Above the open sample bay of an analyser, an arm holds the probe. This part is the bay's ceiling and hides the arm and its fittings. In mm, x runs right from the bay's left wall, y forward from its back wall; depths are below the arm's underside.

- Arm: 24 wide, running out of the corner at 45°. The probe's axis is at x 121, y 110; the arm ends 19 beyond it. M3 threads lie 12 either side of the axis, along the arm.
- Probe holder: 12 across, 7 deep; its nut reaches 18, and fingers must get to it from below.
- Tubes up to 17 across rise to depth 20.
- Lifter column: 52 wide, nose centred at x 75, y 64, top at depth 26. A screw head stands 1.7 out of each side, 8 behind that centre, at depth 36. The arm is lowered over it with this part attached.
- Surrounding fascia: inside faces at x 203 and y 171, corner radius 157.
- A hand may push up with 50 N at the front.
- 400 a year; moulds are affordable up to 250 mm.

This ceiling needs a deep pocket, a finger recess and a curved front in one piece. At 188 x 164.5 mm it is small enough for an affordable mould, so it is injection-moulded in PC-ABS with 2.5 mm walls. It is a pan 44 mm deep, open at the top, and the core forms the inside. The outer walls have 1.5° of draft.

A well of 38 x 48 mm surrounds the probe. It leaves more than 9 mm beside a 17 mm tube and lets fingers reach the nut. Round it the underside is recessed by 6 mm for the hand that holds the tube.

The well's roof lies against the arm and takes two M3 screws. A 50 N push at the front, on the arm's line, acts about 15 mm beyond the arm's end, so the rear screw, 31 mm behind that end, sees about 50 x 15 / 31 = 24 N.

A push at the right end of the curved front is far worse. It acts 124 mm beside the arm's middle, 112 mm beyond its edge, and the screws lie 12 mm inside that edge: they share 50 x 112 / 12 = 467 N, about 233 N each. An M3 screw bears that, but the 2.5 mm roof alone does not: where it meets the well's wall it bends to about 6 x 233 / (3.14 x 2.5²) = 71 MPa, and PC-ABS yields at about 55 MPa. So a stainless steel plate of 32 x 24 x 2 mm, its length along the arm, lies under the screw heads, with a 14 mm hole for the probe holder and two 3.4 mm holes for the screws, 24 mm apart. It brings the load to within 1.5 mm of the walls, and the roof's stress down to about 233 x 1.5 x 6 / (24 x 2.5²) = 14 MPa. The screws are button-head M3 x 10, of which 5.5 mm enter the arm. Their heads end at depth 6.2, above the probe holder's end at 7, so fingers still reach the nut. The plate is cut from sheet as a piece of its own; the model below is the hood alone.

The cut-out for the column starts with a 2.5 mm gap, of which 0.7 mm is left in passing the screw heads, and runs out to the back corner, so the hood goes down over it. The front clears the fascia by 3 mm.

The model, in OpenSCAD:

```openscad
// Hood. The origin lies on the bench under the analyser's middle: x runs right, y to the back, z up.
// The bay's left wall is at x = 68, its back wall at y = -15, the arm's underside at z = 270.
// Inside lift(), x runs out along the arm.

$fn = 180;
eps = 0.01;

SIDE = 290;
FACE = 205;
STEP = 16;
FASCIA_R = 160;
BAY_Y = -15;
HOOD_Z = [226, 270];
HOOD_IN = 6;
HOOD_X = 80;
HOOD_WALL = 2.5;
COLUMN_X = 101;
COLUMN_R = 26;
POST_TOP = HOOD_Z[1];
TUBE_X = 165;
BEAM_T = 10;
CLEAR_3 = 3.4;
HOOD_SCREWS = [for (x = [-12, 12]) [TUBE_X + x, 0, POST_TOP - HOOD_WALL]];  // a separate steel plate, 32 x 24 x 2, lies under their heads
PROBE_UNION = [TUBE_X, 0, POST_TOP + BEAM_T];

module lift() {
    translate([72, -8, 0]) rotate([0, 0, -45]) children();
}

function unit(v) = v / norm(v);

// The points of one corner b = [x, y, radius] between a and c, moved outwards by grow.
function corner(a, b, c, grow) =
    let (
        u = unit([b.x - a.x, b.y - a.y]),
        v = unit([c.x - b.x, c.y - b.y]),
        turn = atan2(u.x * v.y - u.y * v.x, u * v),
        start = atan2(u.y, u.x) - 90,
        mitre = [u.y + v.y, -u.x - v.x] / (1 + u * v),
        r = sign(turn) * b[2],
        centre = [b.x, b.y] - r * mitre,
        steps = ceil($fn * abs(turn) / 360)
    )
    r == 0
        ? [[b.x, b.y] + grow * mitre]
        : [for (i = [0 : steps])
            let (angle = start + turn * i / steps)
            centre + (r + grow) * [cos(angle), sin(angle)]];

// An outline through corners [x, y, radius], anticlockwise.
function rounded(corners, grow = 0) =
    let (n = len(corners))
    [for (i = [0 : n - 1])
        each corner(corners[(i + n - 1) % n], corners[i], corners[(i + 1) % n], grow)];

function oblong(x0, x1, y0, y1, r) = [[x0, y0, r], [x1, y0, r], [x1, y1, r], [x0, y1, r]];

// The outline, drawn at z0, carried up or down to z1; it narrows by the draft.
module prism(corners, z0, z1, draft = 0, grow = 0) {
    near = [for (p = rounded(corners, grow)) [p.x, p.y, z0]];
    far = [for (p = rounded(corners, grow - abs(z1 - z0) * tan(draft))) [p.x, p.y, z1]];
    n = len(near);
    polyhedron(
        points = z1 > z0 ? concat(near, far) : concat(far, near),
        faces = concat(
            [[for (i = [0 : n - 1]) i]],
            [[for (i = [0 : n - 1]) 2 * n - 1 - i]],
            [for (i = [0 : n - 1]) [i, n + i, n + (i + 1) % n]],
            [for (i = [0 : n - 1]) [i, n + (i + 1) % n, (i + 1) % n]]
        ),
        convexity = 4
    );
}

// The way that the hood leaves open for the column.
module column_room(z0, z1, gap = 2.5, tails = [-50, -50]) {
    r = COLUMN_R + gap;
    lift()
        prism([[tails[0], -r, 0], [COLUMN_X + r, -r, r - 0.5], [COLUMN_X + r, r, r - 0.5], [tails[1], r, 0]],
              z0, z1, 2.5);
}

// The hood's shape, t further in; over lifts its top when it serves as a cutter.
module hood_form(t, over = 0) {
    x = SIDE - STEP - HOOD_IN;
    y = STEP + HOOD_IN - FACE;
    back = BAY_Y - 3.5;
    plan = [
        [HOOD_X, y + 5, 4], [HOOD_X + 9, y + 5, 6], [HOOD_X + 18, y, 8],
        [x, y, FASCIA_R - HOOD_IN], [x, back, 4], [HOOD_X, back, 4]
    ];
    difference() {
        prism(plan, HOOD_Z[1] + over, HOOD_Z[0] + t, 1.5, -t);
        // notch for the fingers
        lift()
            prism(oblong(140, 240, -48, 38, 8), HOOD_Z[0] - 1 + t, HOOD_Z[0] + 6 + t, 15, t);
        // well for tall tubes and the probe's nut
        lift()
            prism(oblong(TUBE_X - 19, TUBE_X + 19, -24, 24, 16),
                  HOOD_Z[0] - eps, HOOD_Z[1] - HOOD_WALL + t + 2 * over, 2, t);
    }
}

difference() {
    hood_form(0);
    hood_form(HOOD_WALL, eps);
    lift() {
        for (p = HOOD_SCREWS)
            translate(p - [0, 0, eps]) cylinder(d = CLEAR_3, h = HOOD_WALL + 2 * eps);
        translate(PROBE_UNION - [0, 0, 30]) cylinder(d = 14, h = 30);
    }
    column_room(HOOD_Z[0] - 1, HOOD_Z[1] + 1);
}
```
